A servo sunk in a drone's right tail fin has to be closed in flush with the fin's curved lower face, yet stay easy to reach. Its output axis runs from root to tip; use the point on it at the middle of the arm's thickness as datum. The opening runs from 22.4 mm toward the fin's root to 4 mm toward its tip, and from 8 mm aft to 20.5 mm forward. The fin's outer surface is about 5.7 mm below the axis, and the servo's flat face, 19 × 23.5 mm, is 4 mm below it; that face starts 2.5 mm rootward and spans 5.5 mm aft to 18 mm forward. A 1.5 mm thick arm, nearly 5 mm wide, comes straight out at the datum and swings about 25° each way. Only air at 60 km/h and wet grass act on it. We make 40 aircraft a year, with one of these in each.

With almost no load, the cover can be held by thin tape on the servo's own face, which saves screws in a fin only 11 mm thick. It is printed in PA12, so its outside repeats the fin's curve exactly, and painted to match.

The outline is 25.8 × 27.9 mm, 0.3 mm clear of the opening all round. Most of it is a 0.85 mm skin. Behind that a 15 × 19.5 mm pad reaches up to within 0.05 mm of the servo, giving the tape a flat seat and setting the cover flush.

The arm passes through a slot 2.6 × 12 mm. At the outer surface a 25° swing and the arm's width take about 5.3 mm each side of the axis; the slot reaches 5.5 mm aft and 6.5 mm forward. Across its thickness the arm has 0.55 mm on each side.

The model, in FreeCAD:

```python
"""Right tail servo cover.

The origin is the fin's leading edge at the middle of the tail: X runs toward the fin's tip, Y forward, Z up and square to the fin.
The datum on the servo's output axis lies at about (44.2, -49.9, 0); the servo and its opening are turned 1.4 degrees about Z, along the rudder's hinge.
"""

import math
import FreeCAD as App
import Part
from FreeCAD import Vector

SHELL = 0.85
SEAM = 0.3
SNUG = 0.05
TAIL_SERVO_CASE, TAIL_SERVO_Y = (-21.5, -2.5, -5.5, 18, 8), 34
FIN, FIN_CHORD, FIN_ROOT, RUDDER_END = 287, 130, 20, 242
FIN_LEADING = [(0, 0), (60, -1), (120, -3), (170, -10), (210, -23), (RUDDER_END, -42), (265, -66), (279, -92), (285, -111), (FIN, -120)]
FIN_SWEEP, FIN_RAKE, FIN_EDGE, FIN_SLOPE = 13.5, 8.5, 0.5, 0.066
FIN_ARCS = [(0, 0), (0, 0.026), (0.1, 0.042), (0.26, 0.042), (0.33, 0.042), (0.38, 0.62 * FIN_SLOPE), (0.44, 0.56 * FIN_SLOPE)]
RUDDER_HINGE_ROOT, RUDDER_HINGE_TIP = -85, -79
TAIL_LINK = 45
TAIL_BAY = (-22.4, 4, -8, 20.5)  # round the servo: x0, x1, y0, y1


def smooth(rows):
    """A function that passes through the rows (station, values...) without overshoot, and runs on straight past the ends."""
    rates = [[(v - u) / (b[0] - a[0]) for u, v in zip(a[1:], b[1:])] for a, b in zip(rows, rows[1:])]
    slopes = [rates[0], *([2 * p * q / (p + q) if p * q > 0 else 0 for p, q in zip(a, b)] for a, b in zip(rates, rates[1:])), rates[-1]]

    def values(s):
        if not rows[0][0] < s < rows[-1][0]:
            k = 0 if s <= rows[0][0] else -1
            return [v + (s - rows[k][0]) * m for v, m in zip(rows[k][1:], slopes[k])]
        k = max(i for i, row in enumerate(rows) if row[0] <= s)
        h = rows[k + 1][0] - rows[k][0]
        t = (s - rows[k][0]) / h
        return [(1 - t) ** 2 * ((1 + 2 * t) * a + t * h * p) + t * t * ((3 - 2 * t) * b + (t - 1) * h * q) for a, b, p, q in zip(rows[k][1:], rows[k + 1][1:], slopes[k], slopes[k + 1])]

    return values


def straight_to(points, *corners):
    """A chain of cubic arcs, carried on by straight lines."""
    points = [Vector(p) for p in points]
    for corner in corners:
        start, step = points[-1], Vector(corner) - points[-1]
        points += [start + step * (k / 3) for k in (1, 2)] + [Vector(corner)]
    return points


def arc_through(a, b, c, d):
    """The control points of the cubic arc that passes through four points."""
    return [a, (b * 18 - a * 5 - c * 9 + d * 2) * (1 / 6), (c * 18 - d * 5 - b * 9 + a * 2) * (1 / 6), d]


def outline(points):
    """The face inside a closed chain of cubic arcs."""
    edges = []
    for k in range(0, len(points) - 1, 3):
        curve = Part.BezierCurve()
        curve.setPoles(points[k:k + 4])
        edges.append(curve.toShape())
    return Part.Face(Part.Wire(edges))


def bezier_face(rails):
    """The bicubic face on four rows of four control points."""
    surface = Part.BezierSurface()
    surface.increase(3, 3)
    for i, rail in enumerate(rails, 1):
        for j, point in enumerate(rail, 1):
            surface.setPole(i, j, point)
    return surface.toShape()


def fair_loft(section, stations):
    """A smooth solid through section(s), a closed chain of cubic arcs; it follows the sections closely between the stations too."""
    faces = [outline(section(s)) for s in (stations[0], stations[-1])]
    for s, t in zip(stations, stations[1:]):
        rails = [arc_through(*points) for points in zip(*(section(u) for u in (s, s + (t - s) / 3, t - (t - s) / 3, t)))]
        faces += [bezier_face(rails[k:k + 4]) for k in range(0, len(rails) - 1, 3)]
    return Part.Solid(Part.Shell(faces))


def block(x0, x1, y0, y1, z0, z1, at):
    return Part.makeBox(x1 - x0, y1 - y0, z1 - z0, Vector(x0, y0, z0)).transformed(at.toMatrix())


UP = Vector(0, 0, 1)
fin_leading_edge = smooth(FIN_LEADING)


def foil_side(s, front, rear, arcs, edge, side, wall):
    """One side of an aerofoil from its leading to its trailing edge, lying wall inside the outer face."""
    nose = front(s)[0]
    chord, inset = nose - rear, wall * math.hypot(1, front(s + 0.5)[0] - front(s - 0.5)[0])
    points = [Vector(s, nose - f * chord - inset * max(1 - 4 * f, 0), side * (h * chord + edge - wall) if h else 0) for f, h in arcs]
    return straight_to(points, (s, rear, side * (edge - wall)))


def foil(sides, rear):
    """A closed section from its two sides, cut off at rear."""
    upper, lower = (straight_to(side[:-3], (side[0].x, rear, side[-1].z + (side[-4].z - side[-1].z) * (rear - side[-1].y) / (side[-4].y - side[-1].y))) for side in sides)
    return straight_to(upper, lower[-1]) + lower[-2::-1]


def fin_trailing_edge(u):
    return -FIN_CHORD + FIN_SWEEP * u / RUDDER_END - FIN_RAKE * (max(u - RUDDER_END, 0) / (FIN - RUDDER_END)) ** 2


def rudder_hinge_y(u):
    return RUDDER_HINGE_ROOT + (RUDDER_HINGE_TIP - RUDDER_HINGE_ROOT) * u / RUDDER_END


def fin_point(u, y, side, wall=0.0):
    """A point on one of the fin's flat aft faces, or wall under it."""
    return Vector(u, y, side * (FIN_EDGE - wall + FIN_SLOPE * (y - fin_trailing_edge(u))))


def fin_body(start, end, wall=0.0):
    """A length of the fin. With wall: the room inside, as far aft as it is 0.8 high."""
    def section(u):
        rear = fin_trailing_edge(u)
        cut_off = rear + (wall + 0.4 - FIN_EDGE) / FIN_SLOPE if wall else rear
        return foil([foil_side(u, fin_leading_edge, rear, FIN_ARCS, FIN_EDGE, side, wall) for side in (1, -1)], cut_off)

    return fair_loft(section, [start, *(u for u, _ in FIN_LEADING[1:] if start < u < end), end])


def tail_servo_place():
    x = fin_point(RUDDER_END, RUDDER_HINGE_TIP, 1) - fin_point(0, RUDDER_HINGE_ROOT, 1)
    x.normalize()
    z = UP - x * x.dot(UP)
    z.normalize()
    plane = App.Placement(Vector(TAIL_LINK, rudder_hinge_y(TAIL_LINK), 0), App.Rotation(x, z.cross(x), z, "XZY"))
    return plane * App.Placement(Vector(0, TAIL_SERVO_Y, 0), App.Rotation())


def tail_bay(more=0.0):
    """The opening for a tail servo, in the fin's outer face."""
    x0, x1, y0, y1 = TAIL_BAY
    return block(x0 - more, x1 + more, y0 - more, y1 + more, -10, 0, tail_servo_place())


def make_tail_servo_cover():
    x0, x1, y0, y1, thickness = TAIL_SERVO_CASE
    cover = fin_body(FIN_ROOT, TAIL_LINK + 10).common(tail_bay(-SEAM))
    room = fin_body(FIN_ROOT, TAIL_LINK + 10, SHELL)
    cover = cover.cut(room.cut(block(x0 + 2, x1 - 2, y0 + 2, y1 - 2, -10, -thickness / 2 - SNUG, tail_servo_place())))
    return cover.cut(block(-1.3, 1.3, -5.5, 6.5, -10, 0, tail_servo_place()))  # the arm's slot


result = make_tail_servo_cover()
Part.show(result)
```
